A vacuum filter stands on this piece, which leads the filtrate down through a stopper into a suction flask. The datum is its flat top face.

Requirements:
- A ring lies on the top face. Its collar, 18.5 mm across and 3 mm long, hangs inside, and its soft seal touches the face between 25 and 33 mm diameter.
- Two parallel fork edges, 28 mm apart and centred on the axis, press upwards 6.2 mm below the datum with 47 N in all.
- The forks swing down to 20 mm below the datum. Between 7 and 20 mm the body must stay within 27 mm across, and the stopper must sit lower.
- The silicone stopper is 25 mm thick, with an 11 mm bore for a 12 mm stem, pushed in with up to 40 N.
- The outlet ends 30 mm or more below the stopper.
- Inside is up to 90 kPa of vacuum; sterilising reaches 180 °C.
- 2,000 are needed a year.

Borosilicate glass takes the heat and seals well when ground. The piece is tooled from 25 mm tube on a glass lathe, its stem drawn down from the same tube, then annealed.

The top spreads into a 38 mm flange with a ground face, wide enough for the seal. Its edge is 3 mm thick, and the back slopes down to the tube so that it lies 6.2 mm below the face at 14 mm from the axis, where the forks press.

The 19.4 mm bore clears the collar by 0.45 mm a side. The cup is 22 mm high outside, which keeps the stopper below the swinging forks. Its bottom is rounded, to drain and to spread the load of the vacuum; hoop stress in the 2.8 mm wall is only 0.09 × 12.5 / 2.8 = 0.4 MPa.

The stem is 12 mm with an 8 mm bore. It ends about 36 mm below the stopper at its short side, cut at 20° so that drops gather at one point.

The part in CadQuery (millimetres):

```python
"""Base."""

import cadquery as cq

FLANGE_D, FLANGE_EDGE_R, ARRIS = 38, 1.5, 0.5  # the arris rounds the rims of the ground faces and the stem's tip
TUBE_D, NECK_R = 25, 2
FOOT_H = 10
BASE_FLANGE_H, BASE_H = 3, 87
CUP_H, CUP_WALL, BOWL_H, BOWL_R, THROAT_R = 22, 2.8, 5, 11, 3
STEM_D, STEM_WALL, TIP_ANGLE = 12, 2, 20  # seals in a silicone stopper with an 11 mm bore
RING_H = 8
RIM_H = 2.5
DISC_T = 0.12
SHEET = 1.5
PIVOT_H = 14
NOTCH_D = 28
SEAT_Z = RING_H - RIM_H
STACK_H = BASE_FLANGE_H + SEAT_Z + DISC_T + FOOT_H
SHOULDER_H = (PIVOT_H - SHEET - STACK_H / 2) * (FLANGE_D - TUBE_D) / (FLANGE_D - NOTCH_D)
STEM_END = -BASE_H - STEM_D / 2  # spare length, cut off at the drip tip
BASE_OUTER = [(STEM_D / 2, STEM_END), (STEM_D / 2, -CUP_H, THROAT_R), (TUBE_D / 2, BOWL_H - CUP_H, BOWL_R),
              (TUBE_D / 2, -BASE_FLANGE_H - SHOULDER_H, NECK_R), (FLANGE_D / 2, -BASE_FLANGE_H, FLANGE_EDGE_R), (FLANGE_D / 2, 0, ARRIS)]
BASE_INNER = [(STEM_D / 2 - STEM_WALL, STEM_END), (STEM_D / 2 - STEM_WALL, STEM_WALL - CUP_H, THROAT_R + STEM_WALL),
              (TUBE_D / 2 - CUP_WALL, BOWL_H + CUP_WALL / 2 - CUP_H, BOWL_R - CUP_WALL), (TUBE_D / 2 - CUP_WALL, 0, ARRIS)]


def outline(corners):
    """A polygon, rounded at each corner that has a radius."""
    points = [c[:2] for c in corners]
    sketch = cq.Sketch().polygon(points + points[:1])
    for x, y, radius in (c for c in corners if len(c) == 3):
        sketch.reset().vertices(cq.selectors.NearestToPointSelector((x, y, 0))).fillet(radius)
    return sketch.reset()


below_tip = (
    cq.Workplane("XY", origin=(0, 0, -BASE_H))
    .transformed(rotate=(0, TIP_ANGLE, 0))
    .rect(2 * STEM_D, 2 * STEM_D)
    .extrude(-STEM_D)
)

base = (
    cq.Workplane("XZ")
    .placeSketch(outline(BASE_OUTER + BASE_INNER[::-1]))
    .revolve(360, (0, 0, 0), (0, 1, 0))
    .cut(below_tip)  # drip tip
    .faces("<Z").edges().fillet(ARRIS)
)

result = base
```
